Design the last joint's inner half for a robot finger; all ten digits share it, so 300 a year.

The tip joint's axis is y, z points back along the finger, and x to the back of the hand.
- The drive's output is 14.0 long over its ends. A 5 mm square key, 20 long, passes through it and turns your piece, with up to 1.1 N m.
- The drive's case has a round end of 6.8 radius about the axis.
- The link that carries the drive lies behind the joint, in line with your piece's sides, and comes to 8.3 from the axis.
- A separate nail shell is bonded on at the plane x = 3.
- A touch sensor, 15 x 11 and 2.5 thick, faces the palm between z = -22 and -38. Its 1 mm lead comes over the back of the joint.

The finger curls from 0 to 100 degrees. Neighbouring fingers lie 21 apart. The tip may reach 50 beyond the axis.

Two ears, each 2.95 thick, straddle the drive, with a square 5 mm hole for the key. At 1.1 N m the key presses their flanks with about 22 MPa at the corners, half of what PA12 yields at, so plastic will do. The ears end at y = ±10, which leaves 1 mm between fingers.

The slot between them is 14.1 wide and 9.6 deep from the axis, clear of the case's round end. Its 0.1 of room is less than the process scatters, so some will need a scrape.

The square hole is printed at 4.7, and then opened with a 5 mm square broach. Printed at 5.0, it comes out up to 0.2 too tight for the key, or as much too loose, which lets the tip rock by over 2 degrees each way and puts the load on the key's edges alone. At 4.7 it comes out between 4.5 and 4.9, so the broach always has something to cut. The broach's tip is ground down to 4.4, to enter the tightest hole, and a bored block between the ears backs the upper one against its push, as a bored plate beneath does the lower one.

Beyond the joint the piece is a rounded finger pad, 46 long from the axis and cut flat at x = 3 for the nail. A flat at x = -6, 16 long, takes the sensor, and a 2 mm slot leads its wire through from the back.

That slot and the curved pad come out of the powder printer in one go, with no tool; the square hole needs the broach.

The model, in CadQuery:

```python
"""Fingertip."""

import math
import cadquery as cq


def sin(degrees):
    return math.sin(math.radians(degrees))


def cos(degrees):
    return math.cos(math.radians(degrees))


FINGERTIP = ((-46, -3, 4, -3, 3, 2.2), (-42, -6, 7, -7, 7, 2.4), (-30, -8, 9, -9, 9, 3), (-9.5, -9, 10, -9.7, 9.7, 4))
EARS = (7.05, 10)
KEY = 5  # square key that takes a finger drive's torque to its link


def even(rows, count):
    """Rows at even steps, on curves that pass through the given ones and never overshoot them."""
    steps = [math.hypot(b[0] - a[0], max(abs(v - u) for u, v in zip(a[1:], b[1:]))) for a, b in zip(rows, rows[1:])]
    rates = [[(v - u) / h for u, v in zip(a, b)] for a, b, h in zip(rows, rows[1:], steps)]
    slopes = [rates[0], *([2 * p * q / (p + q) if p * q > 0 else 0 for p, q in zip(a, b)] for a, b in zip(rates, rates[1:])), rates[-1]]
    out = []
    for i in range(count):
        s, k = i * sum(steps) / (count - 1), 0
        while k < len(steps) - 1 and s > steps[k]:
            s, k = s - steps[k], k + 1
        t, h = s / steps[k], steps[k]
        out.append([(1 + 2 * t) * (1 - t) ** 2 * a + t * (1 - t) ** 2 * h * p + t * t * (3 - 2 * t) * b + t * t * (t - 1) * h * q
                    for a, b, p, q in zip(rows[k], rows[k + 1], slopes[k], slopes[k + 1])])
    return out


def oval(z, x0, x1, y0, y1, n):
    """Points round a level section. n: 2 an ellipse, 3 full, 6 nearly square."""
    points = []
    for k in range(24):
        c, s = cos(97.5 + 15 * k), sin(97.5 + 15 * k)
        r = (abs(c) ** n + abs(s) ** n) ** (-1 / n)
        points.append(cq.Vector((x0 + x1 + (x1 - x0) * r * c) / 2, (y0 + y1 + (y1 - y0) * r * s) / 2, z))
    return points


def skin(rows, count=22):
    """A smooth solid through rows that rise in z."""
    rings = [oval(*row) for row in even(rows, count)]
    return cq.Solid.makeLoft([
        cq.Wire.assembleEdges([cq.Edge.makeSpline(ring, periodic=True, parameters=list(range(len(ring) + 1)))])
        for ring in rings
    ])


FAR = 500

ears = (
    cq.Workplane("XZ")
    .moveTo(7, -4)
    .lineTo(7, 0.5)
    .tangentArcPoint((0.5, 7), relative=False)
    .lineTo(-0.5, 7)
    .tangentArcPoint((-7, 0.5), relative=False)
    .lineTo(-7, -14)
    .lineTo(3, -14)
    .lineTo(3, -9)
    .close()
    .extrude(EARS[1], both=True)
)
front = cq.Workplane("XY", origin=(3, 0, 0)).box(FAR, 2 * FAR, 2 * FAR, centered=(False, True, True))
gap = cq.Workplane("XY", origin=(0, 0, -9.6)).box(2 * FAR, 2 * EARS[0], FAR, centered=(True, True, False))
key = cq.Workplane("XY").box(KEY - 0.3, 2 * FAR, KEY - 0.3)
sensor = cq.Workplane("XY", origin=(-6 - FAR, 0, -38)).box(FAR, 2 * FAR, 16, centered=(False, True, False))
lead = (
    cq.Workplane("XZ")
    .polyline([(4, -9), (-2, -9), (-6.5, -24), (-6.5, -28), (4, -16)])
    .close()
    .extrude(1, both=True)
)

result = (
    cq.Workplane(obj=skin(FINGERTIP, count=10))
    .cut(front)
    .union(ears)
    .cut(gap)
    .cut(key)  # printed tight; a broach opens it to the key's size
    .cut(sensor)  # the touch sensor
    .cut(lead)  # and its lead
)
```
